Design the cover over the latch and wiring on the side of a vacuum hose's connector. Datum: X from the connector's plug-in end, Z out from its flat side, which is 27 mm wide. From X 92 that side becomes a 47 mm round with its crown at Z 0.

Under the cover:
- a latch lever on a 4 mm pivot pin, 12.4 mm long, at X 45, Z 2.05. Its 8 mm wide bar reaches up to Z 5.7. Its button, 16 × 11 mm, is centred at X 63, stands to Z 18 and is pressed 2 mm. The cover must carry this pivot; a spring pushes it outward;
- a plug, X 4 to 13, Y ±9, Z up to 6.3, with four pins out past X 0 at Z 3.3;
- two 1 mm wires on each side of the lever, one pair at 100 V, entering the connector at X 94.

A guide rib stands 14 mm off the centreline at X 76 to 85. The latch pulls with up to 60 N along X.

Mains wires lie beneath it, so the cover is moulded in flame-retardant ABS, with 2 mm walls and 1.5° of draft.

It is 26 mm wide, which fills the connector's flat and passes the guide rib. It runs to X 100, past the wires' entry, and stands 11 mm high, so the button projects 7 mm.

Two forks hang from the roof at X 45, 8.4 mm apart for the 8 mm bar. Their 4.3 mm pivot seats are open toward the connector: the cover simply drops over the lever, and the spring then keeps the pin in the round end. Outside the forks about 4 mm remain on each side for the wires. The end wall is notched for the pins.

The cover is glued on, because screws would need bosses where the wires run. Its rim offers about 460 mm², so 60 N make only 0.13 MPa of shear.

CAD program (FreeCAD, mm):

```python
"""Connector cover. Over the hose's latch, wires and plug.
The connector's flat side, Z 0 in the brief, lies at Z 19 here; X is the same."""

from math import cos, radians, sin, sqrt, tan
import FreeCAD as App
import Part
from FreeCAD import Vector

BOTH = (1, -1)
OUTER = (20.5, 19)
LATCH_PIVOT = 45
BUTTON_ARM = 18
ROCKER_Z = 21.05
CONNECTOR_LENGTH, HOSE_SEAT = 108, 90
X0, X1, HALF = 0.3, 100, 13
FOOT, TOP, EDGE = 12, 30, 5
WALL = 2
DRAFT = 1.5
STEPS = 8  # sections in each half of a body's height


def outline(x0, x1, y0, y1, z, r=0):
    """A rectangle at z, with its corners rounded by r."""
    if not r:
        corners = [(x0, y0), (x1, y0), (x1, y1), (x0, y1), (x0, y0)]
        return Part.makePolygon([Vector(x, y, z) for x, y in corners])
    m = r * (1 - sqrt(0.5))
    # Start, middle and end of each corner's arc
    corners = [
        ((x1 - r, y0), (x1 - m, y0 + m), (x1, y0 + r)),
        ((x1, y1 - r), (x1 - m, y1 - m), (x1 - r, y1)),
        ((x0 + r, y1), (x0 + m, y1 - m), (x0, y1 - r)),
        ((x0, y0 + r), (x0 + m, y0 + m), (x0 + r, y0)),
    ]
    arcs = [[Vector(x, y, z) for x, y in corner] for corner in corners]
    edges = []
    for k, arc in enumerate(arcs):
        edges.append(Part.Arc(*arc).toShape())
        edges.append(Part.LineSegment(arc[2], arcs[(k + 1) % 4][0]).toShape())
    return Part.Wire(edges)


def block(x0, x1, y0, y1, z0, z1, r=0, draft=0):
    """A block from z0, narrowing to z1 by the draft."""
    by = abs(z1 - z0) * tan(radians(draft))
    wires = [
        outline(x0, x1, y0, y1, z0, r),
        outline(x0 + by, x1 - by, y0 + by, y1 - by, z1, r and r - by),
    ]
    return Part.makeLoft(wires, True, True)


def body(foot, waist, rim, top):
    """A smooth solid from its first row (z, inset, corner radius) to its last, which rounds off the rows between."""
    halfway = [(a + b) / 2 for a, b in zip(waist, rim)]
    rows = []
    for span in ((foot, waist, halfway), (halfway, rim, top)):
        for k in range(STEPS):
            t = k / STEPS
            rows.append([(1 - t) ** 2 * a + 2 * t * (1 - t) * b + t**2 * c for a, b, c in zip(*span)])
    rows.append(top)
    wires = [outline(X0 + by, X1 - by, -HALF + by, HALF - by, z, r) for z, by, r in rows]
    return Part.makeLoft(wires, True, False, False, 8)


def connector_outside():
    """The connector's flats and its round end, lying along X under the cover."""
    axis = OUTER[1] - 23.5 + 0.03
    flats = Part.makeBox(CONNECTOR_LENGTH, 46, 47, Vector(0, -23, axis - 23.5))
    profile = Part.makePolygon([
        Vector(x, y, axis)
        for x, y in (
            (0, 0),
            (0, 31),
            (HOSE_SEAT - 2, 31),
            (HOSE_SEAT + 2, 23.5),
            (CONNECTOR_LENGTH, 23.5),
            (CONNECTOR_LENGTH, 0),
            (0, 0),
        )
    ])
    turned = Part.Face(profile).revolve(Vector(0, 0, axis), Vector(1, 0, 0), 360)
    return flats.common(turned)


def pin_notch(x, half=5):
    """Lets a plug's pins or a cable through a cover's end wall."""
    return block(x - 4, x + 4, -half, half, 8, 24.5, draft=1)


# A drafted block with a round far edge, and the room inside, open past the foot
slope = tan(radians(DRAFT))
height = TOP - FOOT
waist = height - 2 * EDGE
outside = body(
    (FOOT, 0, 1.5),
    (FOOT + waist, waist * slope, 1.5 - waist * slope),
    (TOP, height * slope, 1.5 - height * slope),
    (TOP, EDGE, 0.3),
)
room = body(
    (FOOT - 0.5, WALL, 0.3),
    (FOOT + waist - WALL * sin(radians(DRAFT)), waist * slope + WALL * cos(radians(DRAFT)), 0.3),
    (TOP - WALL, height * slope + WALL * tan(radians(45 - DRAFT / 2)), 0.3),
    (TOP - WALL, EDGE, 0.3),
)
cover = outside.cut(room)

# The forks that hold a rocker's pivot, and its button's hole
below_top = block(X0, X1, -HALF, HALF, 0, TOP - 1)
for s in BOTH:
    y0, y1 = sorted((4.2 * s, 6.3 * s))
    fork = block(LATCH_PIVOT - 7.5, LATCH_PIVOT + 7.5, y0, y1, 34, OUTER[1] + 0.2, draft=0.5)
    cover = cover.fuse(fork.common(below_top))

left, right = LATCH_PIVOT - 2.15, LATCH_PIVOT + 2.15
a = Vector(left, 6.5, OUTER[1])
b = Vector(left, 6.5, ROCKER_Z)
c = Vector(right, 6.5, ROCKER_Z)
d = Vector(right, 6.5, OUTER[1])
pivot_slot = Part.Face(Part.Wire([
    Part.LineSegment(a, b).toShape(),
    Part.Arc(b, Vector(LATCH_PIVOT, 6.5, ROCKER_Z + 2.15), c).toShape(),
    Part.LineSegment(c, d).toShape(),
    Part.LineSegment(d, a).toShape(),
])).extrude(Vector(0, -13, 0))
button = LATCH_PIVOT + BUTTON_ARM
cover = cover.cut(pivot_slot).cut(block(button - 8.4, button + 9.8, -5.9, 5.9, 40, 25.5, 3, 0.5))

cover = cover.cut(connector_outside()).cut(pin_notch(0, 9))

result = cover.removeSplitter()
Part.show(result)
```
